This part closes the front of a tracked robot's narrow spine and holds the driving camera. With the front axle as datum, two walls 4 mm thick stand 56 mm apart. Their edges run level 61 mm below it at the belly, bend down into a 74.5 mm radius round it, and from 17 mm above it rise straight, leaning back 13 degrees. Each wall has two 3.4 mm holes for 2.9 mm tapping screws: one 59 mm behind the axle and 53 mm below it, one 53 mm ahead and 76 mm above. The belly plate, 3 mm thick on the walls' edges, ends 66 mm behind the axle; a cross bar's underside lies 82 mm above it. The tracks' backs run at 79.5 mm radius on both sides and must meet obstacles first. Inside, a servo's front face stands 32 mm ahead of the axle. The camera is 22 mm high, 24 wide and 20 deep, with a lens 14 mm across and 10 long, and two M2.5 threads 16 mm apart in its back. It looks straight ahead at axle height. A stone may press on the nose with 430 N. Yearly need: two.

A curved skin with a camera cradle inside suits PA12 powder printing, since the cradle and bosses come with the skin in one piece.

The skin is 3 mm thick where it lies on the walls' edges, flush with the belly plate. Up to 17 mm above the axle its outside is at 77.5 mm radius, 2 mm behind the tracks' backs. Higher up it follows the walls' straight edges, and from 35 mm above the axle it stands ahead of the tracks' backs, by 14 mm at a height of 60 mm and by 61 mm at their top. There an obstacle meets the nose first, and the need is missed. No thinner skin mends that, as the walls themselves stand 10 mm ahead at a height of 60 mm. Nor can the walls go back alone: 75 mm up, the tracks' backs are 26 mm ahead of the axle, but the servo's face is 32 mm ahead. A cure takes the servo, the cross bar and the walls' upper ends with their screw holes back by 63 mm, and the brief fixes all of these where they stand. Two contactors stand only 46 mm behind the servo, so they, the fan and the deck would have to move too, and the arm on the servo would reach 63 mm less far ahead. The lead engineer must choose between that move, with a nose redrawn to follow it, and a nose that meets overhanging obstacles before the tracks do. With the robot level, an upright face that rises from the ground meets the tracks first either way, as the nose is nowhere more than 77.5 mm ahead of the axle. Between the walls it is 5.5 mm thick. If 430 N spreads over a 50 mm strip clear of the lens's hole, the bending moment is 430 x 56 / 4 = 6 N m, or 24 MPa.

The camera's back wall starts 37 mm ahead of the axle, which leaves 5 mm to the servo. The lens ends behind the skin and looks through a 22 mm hole that narrows to 19 mm inside, so knocks land on the skin. Left open, that hole would let grit and water in through a ring 2.5 mm wide round the lens, so a clear polycarbonate disc, 21.8 mm across and 2 mm thick, closes it. The disc is glued in from outside with polyurethane, on a ledge 1.5 mm wide and 4 mm deep in the hole, so that a knock can't push it in. It stays 3 mm clear of the lens and at least 1 mm below the skin's outside. Two bosses across the full width take screws from both walls; the lower one stands on a rib.

The model, in FreeCAD:

```python
"""Nose cap. Its skin lies on the walls' rims, flush with the belly plate.

The origin is midway between the axles, at their height: x points forward, y up and z across. The front axle is at x = PIVOT_X."""

import math
import FreeCAD as App
import Part
from FreeCAD import Vector

CLEAR = {2.5: 2.9, 3: 3.4, 4: 4.5, 5: 5.5}
PILOT = {2.2: 1.7, 2.9: 2.3}  # tapping screws in plastics
WHEELBASE = 499.5
PIVOT_X = WHEELBASE / 2
WALL_Y = 28
PLATE_T = 4
RIM_R = 74.5
BELLY_V = -61
BELLY_HALF = 195
BELLY_BEND = 30
DECK_V, BASE_V = 104, 94
SPINE_BAR = 12
FLOOR_T = 3
FLOOR_END = 184
SPINE_OUTLINE = [(-PIVOT_X, 0, RIM_R), *((k * BELLY_HALF, BELLY_V - BELLY_BEND, -BELLY_BEND) for k in (-1, 1)), (PIVOT_X, 0, RIM_R),
                 (299, BASE_V - 7, 7), (205, BASE_V + 4, -4), (196, DECK_V - 4, 4), (-232, DECK_V - 3, 3)]
SPINE_W = 2 * (WALL_Y + PLATE_T)
CAP_T = 2.5
CAP_W = 2 * WALL_Y - 0.4
NOSE_SCREWS = [(191, -53), (303, 76)]
NOSE_CAMERA_X = 290
CAMERA_SCREWS = [(0, -8), (0, 8)]


def polar(r, angle, about=(0, 0)):
    return Vector(about[0] + r * math.cos(math.radians(angle)), about[1] + r * math.sin(math.radians(angle)), 0)


def tangent(x0, y0, r0, x1, y1, r1):
    """The angle at which a band looks outward, as it runs anticlockwise from one circle to the next."""
    return math.degrees(math.atan2(y1 - y0, x1 - x0) - math.acos((r0 - r1) / math.hypot(x1 - x0, y1 - y0))) % 360


def outline(*circles):
    """The face inside a band laid anticlockwise round circles (x, y, r); a negative r is a hollow corner."""
    runs = []
    for (x0, y0, r0), (x1, y1, r1) in zip(circles, circles[1:] + circles[:1]):
        out = tangent(x0, y0, r0, x1, y1, r1)
        runs.append((out, polar(r0, out, (x0, y0)), polar(r1, out, (x1, y1))))
    edges = []
    for (x, y, r), before, after in zip(circles, runs[-1:] + runs, runs):
        sweep = (after[0] - before[0]) % 360 - (360 if r < 0 else 0)
        edges.append(Part.Arc(before[2], polar(r, before[0] + sweep / 2, (x, y)), after[1]).toShape())
        edges.append(Part.LineSegment(after[1], after[2]).toShape())
    return Part.Face(Part.Wire(edges))


def grown(circles, by):
    return outline(*((x, y, r + by) for x, y, r in circles))


def block(x0, x1, y0, y1, width):
    """A box as wide as given, midway across."""
    return Part.makeBox(x1 - x0, y1 - y0, width, Vector(x0, y0, -width / 2))


def spine_band(inner, outer, keep, width):
    """The part of a band along the walls' rim that lies in a rectangle (x0, x1, y0, y1)."""
    inside, outside = (grown(SPINE_OUTLINE, by).translated(Vector(0, 0, -width / 2)).extrude(Vector(0, 0, width))
                       for by in (inner, outer))
    return outside.cut(inside).common(block(*keep, width))


def bore(x, y, z, d, depth):
    """A round hole that goes back to a depth behind a point, and runs out in front of it."""
    return Part.makeCylinder(d / 2, depth + 1, Vector(x - depth, y, z), Vector(1, 0, 0))


keep = (FLOOR_END + 0.5, 340, -90, BASE_V - SPINE_BAR)
skin = spine_band(0, FLOOR_T, keep, SPINE_W)
lining = spine_band(-CAP_T, 0, keep, CAP_W)

bosses = [Part.makeCylinder(5, CAP_W, Vector(x, y, -CAP_W / 2)) for x, y in NOSE_SCREWS]
x, y = NOSE_SCREWS[0]
rib = block(x - 2.5, x + 2.5, BELLY_V + 1, y, CAP_W)  # the lower boss stands on a rib

# the camera's cradle
cradle = block(NOSE_CAMERA_X - 3, NOSE_CAMERA_X + 34, -17, 17, 30)
cradle = cradle.cut(block(NOSE_CAMERA_X, NOSE_CAMERA_X + 40, -14, 14, 40))

cap = skin.multiFuse([lining, *bosses, rib, cradle]).removeSplitter()

front = PIVOT_X + RIM_R + FLOOR_T
cutters = [Part.makeCylinder(PILOT[2.9] / 2, 100, Vector(x, y, -50)) for x, y in NOSE_SCREWS]
cutters.append(bore(front, 0, 0, 22, 4))  # seat of the lens's window, a clear disc 21.8 x 2
cutters.append(bore(front, 0, 0, 19, 10))
cutters += [bore(NOSE_CAMERA_X, y, z, CLEAR[2.5], 3) for y, z in CAMERA_SCREWS]
for cutter in cutters:
    cap = cap.cut(cutter)

result = cap.removeSplitter()
Part.show(result)
```
